At one end of a two-cell AA bay, two of these contacts lead the current to the wires, 200,000 pieces a year. With zero at the contact's lower edge, the cell's axis is 7.0 mm up. One piece touches a cell's plus pole; the other carries a coil spring of 5 mm outside and 4 mm inside diameter, soldered on. The spring pushes with up to 5.8 N. The plastic case offers a pair of grooves 10.0 mm apart from bottom to bottom, open below, which narrow from 0.6 to 0.36 mm and end 12 mm up. Above that there is free room for soldering on a lead of 1 mm over its insulation. The contact is pushed in from below and must stay there when cells are changed.

One shape serves both places. A plate of 9.8 × 12 mm in 0.3 mm steel slides up the grooves. On each edge a barb stands 0.3 mm proud, making 10.4 mm across in a 10.0 mm space, so each bites 0.2 mm into the plastic and holds the plate.

A nose 0.6 mm high is embossed on the cell's axis. Its 2.6 mm flat bears on the plus pole. Its 3.8 mm base fits inside the spring's 4 mm and centres it for soldering.

A tag 2.6 mm wide rises 4.2 mm above the plate, with a 1 mm hole for the lead's bared end, so the iron stays away from the grooves. Low-carbon steel stamps and embosses easily, and nickel plating keeps it from rusting and takes solder.

CAD program (CadQuery, mm):

```python
"""End contact."""

import cadquery as cq

aa_pitch = 14.7
bay_h = 14.8
bay_roof = -18.6
aa_z = bay_roof - bay_h / 2
strip_t, contact_w, contact_h, contact_top = 0.3, 9.8, 12, -21
nose_d, nose_h, nose_y = 2.6, 0.6, aa_z - contact_top + contact_h
barb_y = 2
barb_l = 1.5
barb_h = 0.3
tag_w = 2.6
tag_l = 4.2
tag_hole = 1


def turned(*points):
    """A solid of revolution about z, through (radius, z)."""
    return cq.Workplane("XZ").polyline(points).close().revolve(360, (0, 0, 0), (0, 1, 0))


def contact_outline(poles):
    """A plate with its foot on y = 0 and a barb on each edge; a single one has a solder tag."""
    x = (contact_w + (poles - 1) * aa_pitch) / 2
    half = [(x, 0), (x, barb_y), (x + barb_h, barb_y), (x, barb_y + barb_l), (x, contact_h)]
    if poles == 1:
        half += [(tag_w / 2, contact_h), (tag_w / 2, contact_h + tag_l)]
    return half + [(-x, y) for x, y in half[::-1]]


def make_contact(poles):
    """It lies on z = 0. Each embossed nose bears a cell's plus pole, or centres a spring."""
    nose = turned((0, 0), (nose_d / 2 + nose_h, 0), (nose_d / 2, nose_h), (0, nose_h))
    noses = (
        cq.Workplane("XY", origin=(0, nose_y, 0))
        .rarray(aa_pitch, 1, poles, 1)
        .eachpoint(lambda loc: nose.val().moved(loc), True)
    )
    plate = cq.Workplane("XY").polyline(contact_outline(poles)).close()
    if poles == 1:
        plate = plate.moveTo(0, contact_h + tag_l - tag_w / 2).circle(tag_hole / 2)
    return plate.extrude(strip_t).union(noses.translate((0, 0, strip_t))).cut(noses)


result = make_contact(1)
```
